- Upper half of the elbow end of a prosthetic forearm. It closes the motor bay and comes off for repairs.
- Measured from the wrist axis at the seam with the front cover (x to the elbow, y to the thumb side, z up).
- Skin: y −43 to 63, top at z 45 at x 0; y −42 to 68, z 47 at x 29; y −34 to 61, z 42 at x 84.
- Lower shell: edge at z 0, with a locating lip 2.2 mm inside the skin that rises to z 3, and to z 13 at the side screws.
- Front cover, ABS, 2 mm thick: comes off together with this piece.
- Elbow cap at x 113; its lip reaches 5 mm in, 2.2 mm inside the skin.
- Screws, 3 × 8 countersunk: one each side at x 53, z 7; one on top at x 106, y 12.
- Room above: up to z 60. Load: a hand's grip. Indoors.
- 30 needed yearly.

A cover that only takes a hand's grip can be a plain 2 mm skin. I print it in ABS, to match the front cover that it is glued to, standing on its elbow end.

Its edge stops 0.1 mm above the lower shell, whose lip locates it. At the front, a lip 5 mm long and 2 mm thick reaches into the front cover for the glue. It starts at z 3.2, clear of the lower shell's lip, and the wall behind it is thickened. The three screws sit 0.2 mm below the skin in countersinks.

Two fins, 5.5 mm thick and 7.5 mm apart, lean 45° to the thumb side, with a 4 mm hole through both. From the elbow end their ridge climbs 14 mm in 18 mm, a slope that prints without support. Their highest point is at about z 50, within the room.

The model, in CadQuery:

```python
"""Rear cover.

x is counted from the wrist here: the seam with the front cover, the brief's x 0, lies at x = 176. y and z are as in the brief.
"""

import math
import cadquery as cq

SEAT = 0.2  # between printed faces that are pushed or glued together
FAR = 90  # reach of a cutter that passes right through
SUNK_L = 8
SUNK_HEAD = 6
SUNK_BELOW = 0.2
CLEAR_D = 3.2
COLLAR_END, HOUSING_END, MID_SEAM, SHELL_END, ARM_END = 25, 82, 176, 289, 293
FOREARM = (
    (COLLAR_END, -38, 33, -29, 24, 2.7, -6),
    (38, -37, 33, -29, 24, 2.7, -6),
    (55, -35, 35, -31, 26, 2.7, -5),
    (HOUSING_END, -34, 39, -33, 30, 2.6, -4),
    (129, -39, 52, -40, 38, 2.4, -3),
    (MID_SEAM, -43, 63, -46, 45, 2.4, -3),
    (205, -42, 68, -47, 47, 2.4, -3),
    (230, -40, 67, -46, 46, 2.4, -3),
    (260, -34, 61, -42, 42, 2.4, -3),
    (ARM_END, -26, 52, -35, 35, 2.4, -3),
)
WALL, LIP_WALL = 2, 4.2
RUN_OUT = 40  # the skin runs on past both ends, and is trimmed
LIP_L = 5
BAND_L = 4
RIM_UP = 3
SEAM_V, COVER_GAP = 0.5, 0.1  # chamfer at each side of a seam; between shells and covers
SIDE_SCREW_X = 229
SIDE_SCREW_Z = 7
REAR_SCREW = (282, 12)
FIN_ROOT_Y, FIN_LEAN, FIN_T, FIN_OFFSETS = 13, 45, 5.5, (2.5, -10.5)
FIN_RIDGE = ((231, 49), (271, 58), (SHELL_END, 44))  # x, distance from the root line
FIN_HOLE, FIN_HOLE_D = (270, 52), 4
BED_Y = 12


def block(x0=-4 * FAR, x1=4 * FAR, y0=-FAR, y1=FAR, z0=-FAR, z1=FAR):
    return cq.Workplane(origin=(x0, y0, z0)).box(x1 - x0, y1 - y0, z1 - z0, centered=False)


def polar(r, angle):
    return r * math.cos(math.radians(angle)), r * math.sin(math.radians(angle))


def section(x, y0, y1, z0, z1, n, mid, start=180):
    """The outline across x: widest at the height mid; n is 2 for an ellipse and more for a fuller one."""
    points = []
    for k in range(24):
        up, across = polar(1, start + 15 * k)
        r = (abs(up) ** n + abs(across) ** n) ** (-1 / n)
        points.append(cq.Vector(x, (y0 + y1) / 2 + r * across * (y1 - y0) / 2, mid + r * up * (z1 - mid if up > 0 else mid - z0)))
    return cq.Wire.assembleEdges([cq.Edge.makeSpline(points, periodic=True, parameters=list(range(25)))])


def row_at(rows, x):
    """The row at x, on smooth curves through the given rows, which run straight on past the ends."""
    rates = [[(v - u) / (b[0] - a[0]) for u, v in zip(a, b)] for a, b in zip(rows, rows[1:])]
    slopes = [rates[0], *([2 * p * q / (p + q) if p * q > 0 else 0 for p, q in zip(a, b)] for a, b in zip(rates, rates[1:])), rates[-1]]
    k = sum(r[0] <= x for r in rows) - 1
    if not 0 <= k < len(rates):
        k = max(k, 0)
        return [v + p * (x - rows[k][0]) for v, p in zip(rows[k], slopes[k])]
    h = rows[k + 1][0] - rows[k][0]
    t = (x - rows[k][0]) / h
    return [(1 + 2 * t) * (1 - t) ** 2 * a + t * (1 - t) ** 2 * h * p + t * t * (3 - 2 * t) * b + t * t * (t - 1) * h * q
            for a, b, p, q in zip(rows[k], rows[k + 1], slopes[k], slopes[k + 1])]


def inset(row, wall):
    return (row[0], row[1] + wall, row[2] - wall, row[3] + wall, row[4] - wall, *row[5:])


def lofted(rows, start, end, count, wall=0):
    sections = [section(*inset(row_at(rows, start + (end - start) * k / (count - 1)), wall)) for k in range(count)]
    return cq.Workplane(obj=cq.Solid.makeLoft(sections))


def countersink(plane):
    """The seat and clearance hole of a countersunk screw in the skin."""
    rim, bore = SUNK_HEAD / 2, CLEAR_D / 2
    seat = (
        cq.Workplane("XZ")
        .polyline([(0, 2), (rim + 0.1, 2), (rim + 0.1, 0.1), (bore, bore - rim), (bore, -SUNK_L), (0, -SUNK_L)])
        .close()
        .revolve(360, (0, 0, 0), (0, 1, 0))
    )
    return cq.Workplane(obj=seat.val().moved(cq.Location(plane)))


def forearm(wall=0):
    """The forearm's skin, or the room that lies a wall inside it."""
    return lofted(FOREARM, COLLAR_END - RUN_OUT - wall, ARM_END + RUN_OUT + wall, 26, wall)


def funnel(*steps):
    sections = [section(*inset(row_at(FOREARM, x), wall), start=225) for x, wall in sorted(steps)]
    return cq.Workplane(obj=cq.Solid.makeLoft(sections, True))


def band(x, way, wall=LIP_WALL):
    """The thick band behind a lip at x, which runs out in a slope toward way."""
    far = x + way * (BAND_L + wall - SEAT)
    return block(*sorted((x - way * 2, far))).cut(funnel((x + way * BAND_L, wall + 0.4), (far + way * 0.5, 0.5)))


def seam(x):
    """The V that two chamfered shells leave between them."""
    return block(x - 2 * SEAM_V, x + 2 * SEAM_V).cut(
        funnel((x - 3 * SEAM_V, -2 * SEAM_V), (x, SEAM_V), (x + 3 * SEAM_V, -2 * SEAM_V))
    )


def on_skin(inside, way):
    """The plane of a screw's head where a line from inside meets the skin."""
    inside, way = cq.Vector(*inside), cq.Vector(*way)
    skin = forearm()
    line = cq.Edge.makeLine(inside, inside + way * FAR).intersect(skin.val())
    point = max((v.Center() for v in line.Vertices()), key=lambda p: p.dot(way))
    normal = skin.faces("%BSPLINE").val().normalAt(point)
    return cq.Plane(origin=point - normal * SUNK_BELOW, normal=normal)


# The two side screws, then the rear one.
cover_screws = [
    *(on_skin((SIDE_SCREW_X, BED_Y, SIDE_SCREW_Z), (0, side, 0)) for side in (-1, 1)),
    on_skin((*REAR_SCREW, 0), (0, 0, 1)),
]

fins = cq.Plane(origin=(0, FIN_ROOT_Y, 0), xDir=(1, 0, 0), normal=(0, *polar(1, 180 - FIN_LEAN)))
fin_pair = cq.Workplane()
for offset in FIN_OFFSETS:
    fin_pair = fin_pair.union(
        cq.Workplane(fins)
        .workplane(offset=-offset - FIN_T / 2)
        .polyline([(FIN_RIDGE[0][0], 30), *FIN_RIDGE, (SHELL_END, 30)])
        .close()
        .extrude(FIN_T)
    )
fin_hole = cq.Workplane(fins).pushPoints([FIN_HOLE]).circle(FIN_HOLE_D / 2).extrude(FAR, both=True)
fin_pair = fin_pair.cut(fin_hole).cut(forearm(WALL / 2))

high = block(z0=RIM_UP + SEAT)
lip = forearm(WALL + SEAT).intersect(block(MID_SEAM - LIP_L, MID_SEAM + 1, z0=RIM_UP + SEAT))
room = (
    forearm(WALL)
    .intersect(block(MID_SEAM - 1, SHELL_END + 1, z0=COVER_GAP - 1))
    .cut(band(MID_SEAM, 1).intersect(high))
)
cover = (
    forearm()
    .intersect(block(MID_SEAM, SHELL_END, z0=COVER_GAP))
    .cut(room)
    .union(lip)
    .cut(forearm(LIP_WALL))
    .union(fin_pair)
    .cut(seam(MID_SEAM))
)
for plane in cover_screws:
    cover = cover.cut(countersink(plane))

result = cover
```
